The outer elbow of a hollow robot wrist joins its fifth axis to its sixth and encloses the bevel gears between them.

- Datum: a point on J5. J6 crosses J5 at 120 mm and leans 70° from it.
- A steel hub, 130 mm across, reaches along J5 to 88 mm. It must be joined to the knuckle so that it can be undone from outside. The neighbouring joint's cover ends at 75 mm and doesn't turn with the knuckle.
- A seal's ring on the hub, 136 mm across, ends at 76 mm. The knuckle's end face must bear on it, as it holds the inner race of the J5 bearing.
- On J6, counted from the crossing, a bearing 90 x 106 x 8 mm lies from 70 to 78 mm. A cap with a 6.3 mm spigot clamps its outer race, with eight M3 screws on a 122 mm circle.
- Gears 97 mm across turn inside on both axes; the one on J6 goes in through the bearing's seat.
- A bent liner for the hoses, 73 mm across, reaches 44 mm from the crossing along both axes. It is fitted first, and the knuckle slides over it along J5.
- J5 gives 200 Nm at peak. The load, 15 kg, hangs 340 mm out along J6.
- Holds grease and needs a filling hole; solvent mist outside. 400 a year.

A hollow bend with two machined ends is a natural casting. I use sand-cast A356 with one core, painted. The wall is 9 mm round the bend, and more metal stands at the J6 end for the bearing's seat.

The J5 end starts at 76 mm, where it bears on the seal's ring, 1 mm clear of the cover that stands still. A 130 mm bore slips over the hub. Six M5 screws go in radially, with sunk heads, as screws along the axis would be out of reach. Flange sealant in the bore and thread locker on the screws keep the grease in.

Four 6 mm dowels, with an inside thread by which a puller draws them from outside, carry torque and tilt: at peak 200 / 0.065 / 4 = 770 N each, and the load adds up to 340 N along J5. Over 12 mm of aluminium that is 12 MPa.

At the J6 end the bearing's seat is 106 mm across and the shoulder behind it 101 mm, so the 97 mm gear passes. The face lies at 84 mm, 0.3 mm short of the cap's flange, so the spigot clamps the race. An M16 threaded hole in the wall serves for grease.

The model, in CadQuery:

```python
"""Second knuckle."""

import math
import cadquery as cq

SLANT = 70
WRIST_OFFSET = 120
SLIP = 0.025
LEAD = 0.5
PITCH = {3: 0.5, 4: 0.7, 5: 0.8, 6: 1, 8: 1.25, 10: 1.5, 12: 1.75, 16: 2, 20: 2.5}
CLEAR = {3: 3.4, 4: 4.5, 5: 5.5, 6: 6.6, 8: 9, 10: 11, 12: 13.5, 20: 22}


def polar(r, angle):
    return r * math.cos(math.radians(angle)), r * math.sin(math.radians(angle))


def bolt_circle(r, count, start=0):
    return [polar(r, start + 360 * k / count) for k in range(count)]


def top(z):
    return cq.Location((0, 0, z))


def under(z):
    return cq.Location((0, 0, z), (1, 0, 0), 180)


def side_socket(r, angle, z):
    return cq.Location((0, 0, 0), (0, 0, 1), angle) * cq.Location((r, 0, z), (0, 1, 0), 90)


def spin(profile, at=top(0)):
    """Revolves (radius, z) points about a frame's z."""
    return cq.Workplane("XZ").polyline(profile).close().revolve().val().moved(at)


def face_off(at, width, height, depth=20):
    return cq.Workplane("XY").box(width, height, depth, centered=(True, True, False)).val().moved(at)


def drill(at, d, depth, flat=False):
    """A hole from a face. `at` lies in the face, its z pointing out of the metal."""
    r = d / 2
    return spin([(0, 0), (r, 0), (r, -depth), (0, -depth - (0 if flat else 0.6 * r))], at)


def tapped(at, d, length):
    r = (d - PITCH[d]) / 2
    depth = length + 3 * PITCH[d]
    return spin([(0, 0), (d / 2, 0), (d / 2, -length), (r, -length), (r, -depth), (0, -depth - 0.6 * r)], at)


def zero_mark(at):
    """A drilled witness dot. Two stand in line across a joint at its zero, where the axis is mastered"""
    return drill(at * top(1), 3, 2.5)


def bore_steps(steps, at):
    return [
        spin([(0, floor), (r, floor), (r, mouth - LEAD), (r + LEAD, mouth), (r + LEAD, mouth + 1), (0, mouth + 1)], at)
        for r, floor, mouth in steps
    ]


def capsule(r, neck_r, length):
    neck = [(r, 25), (neck_r, 45)] if neck_r < r else []
    return (
        cq.Workplane("XZ")
        .moveTo(0, -r)
        .threePointArc(polar(r, -45), (r, 0))
        .polyline([*neck, (neck_r, length), (0, length)], includeCurrent=True)
        .close()
        .revolve()
        .val()
    )


SLIM = 8
CAP_SPIGOT = 6
J5_SEAT = 57
J6_SEAT = 70
J5_R = 65
J6_R = 45
J5_HUB_END = 88
J5_SCREW_Z = 83
KNUCKLE_2_R = (78, 68)
KNUCKLE_2_FACE = 76
J6_IN_KNUCKLE = cq.Location((0, 0, WRIST_OFFSET), (0, 1, 0), SLANT)

# counted along J6 from its crossing with J5
J6_FACE = J6_SEAT + SLIM + CAP_SPIGOT
J6_CAP_BOLTS = bolt_circle(61, 8, 22.5)

J5_SCREW_ANGLES = (70, 114, 158, 202, 246, 290)
J5_SCREW_SEAT = 71
J5_PIN_ANGLES = range(45, 360, 90)
KNUCKLE_PLUG_AT = cq.Location(cq.Plane((14, -69, WRIST_OFFSET + 5), (1, 0, 0), (0, -1, 0)))
KNUCKLE_SLOT_AT, KNUCKLE_SLOT = side_socket(66, J5_SCREW_ANGLES[4], 98), (6, 70)

KNUCKLE_2_BORE = [(J5_R + SLIP, -J5_HUB_END - 0.5, -KNUCKLE_2_FACE), (57, -106, -J5_HUB_END - 0.5)]  # the second step passes over the liner
# a wrist bearing and the shoulder behind it
KNUCKLE_2_SEAT = [(J6_R + SLIM, J6_SEAT, J6_FACE), (J6_R + SLIM - 2.5, 20, J6_SEAT)]

# skin
r, end = KNUCKLE_2_R[0], KNUCKLE_2_FACE - 2
knuckle = cq.Workplane(obj=capsule(KNUCKLE_2_R[1], KNUCKLE_2_R[1], J6_FACE + 2).moved(J6_IN_KNUCKLE)).union(
    cq.Workplane(obj=spin([(0, end), (r, end), (r - 1, 92), (r - 8, 98), (55, 135), (0, 135)]))
)
knuckle = knuckle.cut(face_off(under(KNUCKLE_2_FACE), 200, 200, 30))

# room
room = cq.Workplane(obj=capsule(KNUCKLE_2_R[1] - 9, J6_R + 3, J6_FACE + 8).moved(J6_IN_KNUCKLE)).union(
    cq.Workplane("XY", origin=(0, 0, J5_SEAT)).circle(49).extrude(110 - J5_SEAT)
)
knuckle = knuckle.cut(room)

# bores and faces
for tool in bore_steps(KNUCKLE_2_BORE, under(0)):
    knuckle = knuckle.cut(tool)
knuckle = knuckle.cut(face_off(J6_IN_KNUCKLE * top(J6_FACE), 150, 150))
for tool in bore_steps(KNUCKLE_2_SEAT, J6_IN_KNUCKLE):
    knuckle = knuckle.cut(tool)
knuckle = knuckle.cut(face_off(KNUCKLE_SLOT_AT, *KNUCKLE_SLOT))

# holes
holes = [tapped(J6_IN_KNUCKLE * cq.Location((x, y, J6_FACE)), 3, 8) for x, y in J6_CAP_BOLTS]
for angle in J5_SCREW_ANGLES:
    at = side_socket(J5_SCREW_SEAT, angle, J5_SCREW_Z)
    holes += [drill(at * top(9), 9.5, 9, flat=True), drill(at, CLEAR[5], 7)]
holes += [drill(side_socket(KNUCKLE_2_R[0], angle, J5_SCREW_Z), 6, 15) for angle in J5_PIN_ANGLES]
holes.append(tapped(KNUCKLE_PLUG_AT, 16, 19))
holes.append(zero_mark(side_socket(KNUCKLE_2_R[0], 280, KNUCKLE_2_FACE + 4)))
holes.append(zero_mark(J6_IN_KNUCKLE * side_socket(KNUCKLE_2_R[1], 180, J6_FACE - 4)))
for tool in holes:
    knuckle = knuckle.cut(tool)

result = knuckle
```
